In a small servo's gear train, this pinion turns with a brass wheel on a common shaft and drives the next wheel. Heights are from the underside of the brass wheel.

- Shaft: fixed diameter 1.48 mm; the pair runs freely on it, greased.
- Brass wheel: 0.8 mm thick, hole 2.70 mm. It must neither slip nor tilt.
- Driven wheel: 29 teeth, module 0.3, 20°, profile shift −0.5, axis 5.7 mm away, from 1.1 to 2.3 mm height.
- The next gear on the shaft starts at 2.6 mm.
- Worst load: 0.023 N·m, 17 N at the teeth. Speed about 1,250 rpm.
- Quantity: 200,000 a year.

Centres of 5.7 mm at module 0.3 mean 38 teeth in the pair, so the pinion has 9. That few would be undercut below a profile shift of about 0.47; I use +0.5, which the wheel's −0.5 balances.

The root circle is 2.25 mm and the bore 1.50 mm, which leaves a wall of 0.375 mm. That calls for steel, and 42CrMo4 can be turned, reamed and hobbed as sold, with no hardening to distort the bore.

For the wheel, the lowest 0.8 mm is turned down to 2.73 mm and hobbed with the rest, so nine lands remain. Pressed 0.03 mm tight, they bite into the brass and carry 0.023 N·m / 1.37 mm = 17 N. The full teeth above form a shoulder that sets the wheel square.

The total height of 2.55 mm leaves 0.05 mm to the next gear. The tooth ends are chamfered at the top, so the pinion slides into mesh when it is dropped in.

The model, in build123d:

```python
"""Pinion B."""

import math
from build123d import *

GEAR_DECK = 16.5
LEAD_IN, EDGE_BREAK = 0.3, 0.15  # chamfers, the second where the wall bears no more
MODULE, PRESSURE_ANGLE = 0.3, 20  # the finest hob, so the first stages are as coarse as the last
STAGES = [(7, 31, 0.55), (8, 30, 0.5), (9, 29, 0.5), (8, 30, 0.5)]
PINION_ADDENDUM = 0.85  # the pinions' tips are cut back to a land of 0.07 or more
PINION_THINNER = 0.005
FACES, WHEEL_GAP = (0.8, 0.8, 1.2, 2.4), 0.3  # wheels A, B, C and the output wheel
RUNNING, END_PLAY, WHEEL_CLEAR = 0.02, 0.05, 0.25  # in a pinion's bore, at each end of a gear, from wheel A to the gear deck
STUB_TIGHT, STUB_BREAK, TOOTH_BREAK = 0.03, 0.1, 0.2  # a pinion's stub in its wheel, the lead-in of both, the chamfer on its free end
A_Z, B_Z, C_Z, OUT_Z = (GEAR_DECK + WHEEL_CLEAR + WHEEL_GAP * k + sum(FACES[:k]) for k in range(4))
PIN_D = 1
PIN_CEILING = 23.5
BUSH_BORE = 1.5
UP = (Align.CENTER, Align.CENTER, Align.MIN)


def teeth(count, shift, thinner, addendum=1):
    """Involute teeth with rounded roots, the first on +x."""
    alpha, pitch = math.radians(PRESSURE_ANGLE), MODULE * count / 2
    base, tip, root = pitch * math.cos(alpha), pitch + MODULE * (shift + addendum), pitch + MODULE * (shift - 1.25)
    foot = max(base, root + 0.4 * MODULE)

    def flank(r, side, turn=0):
        roll = math.acos(min(1, base / r))
        half = (math.pi / 2 + 2 * shift * math.tan(alpha)) / count - thinner / 2 / pitch + math.tan(alpha) - alpha - math.tan(roll) + roll
        return Vector(r, 0).rotate(Axis.Z, side * math.degrees(half) + turn)

    step, radii = 360 / count, [foot + (tip - foot) * (k / 4) ** 1.5 for k in range(5)]
    edges = [Edge.make_spline([flank(r, side) for r in radii]) for side in (-1, 1)]
    edges.append(Edge.make_three_point_arc(flank(tip, -1), (tip, 0), flank(tip, 1)))
    edges.append(Edge.make_three_point_arc(flank(foot, 1), Vector(root, 0).rotate(Axis.Z, step / 2), flank(foot, -1, step)))
    return Face(Wire([edge.rotate(Axis.Z, k * step) for k in range(count) for edge in edges]))


def pinion(stage):
    count, _, shift = STAGES[stage]
    return teeth(count, shift, PINION_THINNER, PINION_ADDENDUM)


def pinion_r(stage):
    count, _, shift = STAGES[stage]
    return MODULE * (count / 2 + shift + PINION_ADDENDUM)


def wheel_r(stage):
    _, count, shift = STAGES[stage]
    return MODULE * (count / 2 - shift + 1)


def lead_in(d, z, way, size=LEAD_IN):
    """The chamfer at the mouth of a hole at height z that runs up (way = 1) or down (-1)."""
    return Solid.make_cone(d / 2 + size, d / 2, size, Plane((0, 0, z), z_dir=(0, 0, way)))


def tooth_chamfer(r, z, size):
    """The ring that a chamfer takes off the upper ends of teeth of tip radius r, so that they slide into mesh."""
    with BuildPart() as ring:
        with BuildSketch(Plane.XZ):
            Polygon((r - size, z), (r + size, z - 2 * size), (r + size, z), align=None)
        revolve(axis=Axis.Z)
    return ring.part


GEAR_BORES = {"A": PIN_D + RUNNING, "B": BUSH_BORE, "C": PIN_D + RUNNING}
GEAR_HEIGHTS = {"A": C_Z - END_PLAY - A_Z, "B": OUT_Z - END_PLAY - B_Z, "C": PIN_CEILING - END_PLAY - C_Z}
GEAR_STAGES = {"A": 0, "B": 1, "C": 2}
WHEEL_BORES = {name: MODULE * STAGES[stage + 1][0] for name, stage in GEAR_STAGES.items()}  # the pinion's pitch circle
name = "B"

stage, bore, height = GEAR_STAGES[name], GEAR_BORES[name], GEAR_HEIGHTS[name]
with BuildPart() as gear:
    Cylinder((WHEEL_BORES[name] + STUB_TIGHT) / 2, height, align=UP)
    chamfer(gear.edges().group_by(Axis.Z)[0], STUB_BREAK)
    with Locations((0, 0, FACES[stage])):
        Cylinder(wheel_r(stage), height, align=UP)
    extrude(pinion(stage + 1), height, dir=(0, 0, 1), mode=Mode.INTERSECT)
    add(tooth_chamfer(pinion_r(stage + 1), height, TOOTH_BREAK), mode=Mode.SUBTRACT)
    Hole(bore / 2)
    add(lead_in(bore, height, -1, EDGE_BREAK), mode=Mode.SUBTRACT)

result = gear.part
```
